Where the front wall of a machine hood turns 45° into a loading bay, an upright has to join the two walls. Both walls are 30 mm thick. Their rails end square, 26 mm from the line where the outer wall faces would cross. From the deck up, each wall has rails centred at 15, 780 and 975 mm, and the roof lies at 990 mm. Each rail end carries a central M6 button-head screw whose head bears 3 mm beyond the rail's end and is tightened with a 4 mm hexagon key. Panes 6 mm thick, centred in each wall, reach 7.7 mm past the rail ends. The post helps to carry a 14 kg roof in a clean indoor hall, and operators touch its outer side. Four are needed a year.

One section has to turn the corner and still offer each wall a square 30 mm face. I use a slotted 6063-T6 wedge extrusion, sawn to 990 mm, drilled, broken at its outer edges and anodised. Sawing suits four pieces a year, and the section makes the angle without a mitre or bracket.

Each end face has a T-slot, 6.2 mm wide at the mouth and 9.2 mm deep. It takes the 6 mm pane with 1.5 mm left behind the pane's edge. Its 3 mm lip sits under the rail screws' heads, so rails can be lowered in from above.

Those heads are then hidden in the slot. Six 5 mm holes, at 15, 780 and 975 mm behind each face, run right through the post and let the 4 mm key reach them from the far side.

The outer corner is rounded at about 62 mm and the inner one at about 32 mm. Left raw, the post would still meet the operator with sharp edges on the outer side: the two square corners along the end faces, which stand 12 mm proud of the panes, the rims of the six key holes, which come out on this side, and the sawn top edge. All of these are broken by 0.5 mm before the post is anodised. The key holes come out 1.3 mm from the square corners, so the two breaks leave 0.3 mm between them, and I go no wider. Each rail keeps 29.5 mm of its 30 mm face.

The part in FreeCAD (millimetres):

```python
"""Wedge post."""

import math

import FreeCAD as App
import Part
from FreeCAD import Vector

FRAME_TOP = 730
DECK_T = 20
DECK = FRAME_TOP + DECK_T
P, CORE = 30, 5
SLOT, LIP, SLOT_WIDE, SLOT_STEP, SLOT_DEEP = 6.2, 3, 16.3, 4.5, 9.2
HOOD_TOP, MID_RAIL = 1740, 1530
SILL, EAVES = DECK + P / 2, HOOD_TOP - P / 2  # centre lines
KEY_HOLE = 5
TOUCH_BREAK = 0.5  # on the edges that an operator meets
BAY_ANGLE = 45
WEDGE_LEG = 26
WEDGE_R = WEDGE_LEG / math.tan(math.radians(BAY_ANGLE / 2))
WEDGE_MIDDLE = Vector(WEDGE_LEG, WEDGE_R, 0)
Z = Vector(0, 0, 1)


def polar(r, angle):
    return Vector(r * math.cos(math.radians(angle)), r * math.sin(math.radians(angle)), 0)


def slot(middle, angle):
    """The corners of a T-slot in the face at middle, whose outward normal has that angle, in anticlockwise order."""
    half = [(0, SLOT / 2), (LIP, SLOT / 2), (LIP, SLOT_WIDE / 2), (SLOT_STEP, SLOT_WIDE / 2), (SLOT_DEEP, SLOT_WIDE / 2 - SLOT_DEEP + SLOT_STEP)]
    points = [Vector(-deep, -side, 0) for deep, side in half] + [Vector(-deep, side, 0) for deep, side in half[::-1]]
    turn = App.Rotation(Z, angle)
    return [middle + turn.multVec(q) for q in points]


def section(outline):
    """The face inside an outline, whose corners are (point, radius)."""
    corners = []
    for k, (p, r) in enumerate(outline):
        if not r:
            corners.append([p])
            continue
        back = (outline[k - 1][0] - p).normalize()
        ahead = (outline[(k + 1) % len(outline)][0] - p).normalize()
        half = back.getAngle(ahead) / 2
        start, end = p + back * (r / math.tan(half)), p + ahead * (r / math.tan(half))
        crown = p + (back + ahead).normalize() * (r / math.sin(half) - r)
        corners.append([start, crown, end])
    edges = []
    for k, corner in enumerate(corners):
        edges.append(Part.LineSegment(corners[k - 1][-1], corner[0]).toShape())
        if len(corner) == 3:
            edges.append(Part.Arc(*corner).toShape())
    return Part.Face(Part.Wire(edges))


WEDGE_FACES = [(WEDGE_MIDDLE + polar(WEDGE_R - P / 2, angle), normal) for angle, normal in ((-90, 0), (-90 - BAY_ANGLE, 180 - BAY_ANGLE))]
# corners as (point, radius)
WEDGE = (
    [(Vector(0, 0, 0), WEDGE_R - 1), (Vector(WEDGE_LEG, 0, 0), 0)]
    + [(p, 0) for p in slot(*WEDGE_FACES[0])]
    + [(Vector(WEDGE_LEG, P, 0), 0), (Vector(P * math.tan(math.radians(BAY_ANGLE / 2)), P, 0), WEDGE_R - P - 1)]
    + [(WEDGE_MIDDLE + polar(WEDGE_R - P, -90 - BAY_ANGLE), 0)]
    + [(p, 0) for p in slot(*WEDGE_FACES[1])]
    + [(polar(WEDGE_LEG, 180 - BAY_ANGLE), 0)]
)

long = HOOD_TOP - DECK
holes = [
    Part.makeCylinder(KEY_HOLE / 2, 1.5 * P, middle + Vector(0, 0, z - DECK), polar(1, normal) * -1)
    for middle, normal in WEDGE_FACES
    for z in (SILL, MID_RAIL, EAVES)
]
# The outer corners along the end faces, each with x pointing into the metal
WEDGE_CORNERS = [
    App.Placement(Vector(WEDGE_LEG, 0, 0), App.Rotation(Z, 135)),
    App.Placement(polar(WEDGE_LEG, 180 - BAY_ANGLE), App.Rotation(Z, 45 - BAY_ANGLE)),
]


def outside(edge):
    """Whether an edge lies on the post's outer side, above the deck."""
    p = edge.valueAt((edge.FirstParameter + edge.LastParameter) / 2)
    return p.z > 1 and math.hypot(p.x - WEDGE_MIDDLE.x, p.y - WEDGE_MIDDLE.y) > WEDGE_R - 1


piece = section(WEDGE).extrude(Vector(0, 0, long))
core = WEDGE_MIDDLE + polar(WEDGE_R - P / 2, -90 - BAY_ANGLE / 2)
piece = piece.cut(Part.makeCylinder(CORE / 2, long, core))
for corner in WEDGE_CORNERS:
    touch = Part.makeBox(1, 2, long, Vector(TOUCH_BREAK / math.sqrt(2) - 1, -1, 0))
    piece = piece.cut(touch.transformed(corner.toMatrix()))
piece = piece.cut(holes)

# the key holes' rims and the sawn top edge
rims = [e for e in piece.Edges if e.BoundBox.ZLength < 2 * KEY_HOLE and outside(e)]
result = piece.makeChamfer(TOUCH_BREAK, rims)
Part.show(result)
```
